This hollow shaft takes the drive for a robot's last axis along the forearm. It turns at up to 2,050 rpm with about 3 N m. All positions are in mm, forward from the rear face of the rear bearing.

- Rear bearing, 50 bore: 0 to 6.
- Belt pulley, 50.04 bore, with two opposed dog-point screws of 2.5 diameter: screws at 23.5.
- Lip seal for a 50 shaft: 538 to 542.
- Gear, 49.89 bore, pressed on: 543 to 556.
- Front bearing, 50 bore, set in retaining compound: 556 to 562.

A tube of 52 bore turns round it, and a fixed sleeve 45 across lies inside. The shaft is pushed in from the front, rear end first, through the seal and the outer tube. Grease lies at the front and belts run at the rear. We need 1,000 a year.

Only 3.5 mm of radius lies between the sleeve and the outer tube. A tube 50 mm outside and 47 inside leaves 1 mm of air on each side and a 1.5 mm wall.

Bought precision tube, already hardened and ground, suits this: the seal and the rear bearing run on it as supplied. It is cut to 563 mm with an abrasive wheel, as its skin is too hard for a common saw. That is 1 mm past the rear bearing.

The wall is ample. Over 550 mm between bearings the first whirling speed is about 27,000 rpm, against 2,050.

The front 19 mm is ground to 49.96 mm. The gear, bored 49.89, then presses on with 0.07 mm, and the front bearing slides on with room for its compound.

The rear end has a ground cone, from 49 to 50 mm over 2 mm, that opens the seal's lip. Two opposed 2.5 mm holes, drilled with carbide, take the pulley's dog points, with lightly broken edges. The seal's lip passes over them on the way in and could still be nicked, so the shaft is pushed in with a thin, greased thimble over its rear 30 mm.

CAD program (FreeCAD, mm):

```python
"""Drive tube of J6, the robot's last axis; the J5 tube is the one that turns round it.

Z runs forward from the tube's rear end, which lies 1 mm behind the rear face of the rear bearing.
"""

import FreeCAD as App
import Part
from FreeCAD import Vector

FOREARM_LENGTH = 640
SLIP = 0.04
B6710 = (50, 62, 6)
TUBE_TEETH_END = 13
PULLEY_LENGTH = 19
PULLEY_SCREW_Z = 4.5
DOG_D = 2.5
ROLL_REAR = 12
CASE_FLOOR = 41
FORK_REAR = -149
FORK_FLOOR = -119
FORE = Vector(1, 0, 0)
AFT = Vector(-1, 0, 0)
UP = Vector(0, 0, 1)


def drilled(way, mouth, d, depth, countersink):
    """What a countersunk hole takes away; way points out of the material."""
    more = (countersink - d) / 2
    clear = 1  # the countersink runs on outside the tube
    floor = mouth - way * more
    sink = Part.makeCone(d / 2 + more + clear, d / 2, more + clear, mouth + way * clear, -way)
    return sink.fuse(Part.makeCylinder(d / 2, depth - more, floor, -way))


FOREARM_END = FOREARM_LENGTH + FORK_REAR
TUBE_SIZE, TUBE_WALL = B6710[0], 1.5
TUBE_D = TUBE_SIZE - SLIP  # under gear and front bearing
TUBE_SPAN = (ROLL_REAR - CASE_FLOOR - B6710[2] - 1, FOREARM_LENGTH + FORK_FLOOR + B6710[2])
CHAMBER = FORK_FLOOR - FORK_REAR
PULLEY_X = ROLL_REAR - PULLEY_LENGTH
DOG_Z = PULLEY_X - PULLEY_SCREW_Z - TUBE_SPAN[0]
TUBE_CUTS = [drilled(way, way * (TUBE_SIZE / 2) + UP * DOG_Z, DOG_D, TUBE_WALL + 1, DOG_D + 0.5) for way in (FORE, AFT)]
TUBE_FRONT_SEAT = FOREARM_END + CHAMBER - TUBE_TEETH_END
TUBE_NOSE, TUBE_NOSE_FALL = 2, 1  # the ground cone that leads a tube through its seals


def turn():
    """Precision tube that comes surface-hardened, straightened and ground to k5: the seals and the rear bearing run on it as it is sold."""
    start, end = TUBE_SPAN
    length, seat = end - start, TUBE_FRONT_SEAT - start
    bore = TUBE_SIZE - 2 * TUBE_WALL
    # diameter and z
    steps = [
        (bore, 0),
        (TUBE_SIZE - TUBE_NOSE_FALL, 0),
        (TUBE_SIZE, TUBE_NOSE),
        (TUBE_SIZE, seat),
        (TUBE_D, seat),
        (TUBE_D, length),
        (bore, length),
    ]
    points = [Vector(d / 2, 0, z) for d, z in steps]
    profile = Part.Face(Part.makePolygon(points + points[:1]))
    return profile.revolve(Vector(0, 0, 0), UP, 360)


part = turn()
for cut in TUBE_CUTS:
    part = part.cut(cut)

result = part
Part.show(result)
```
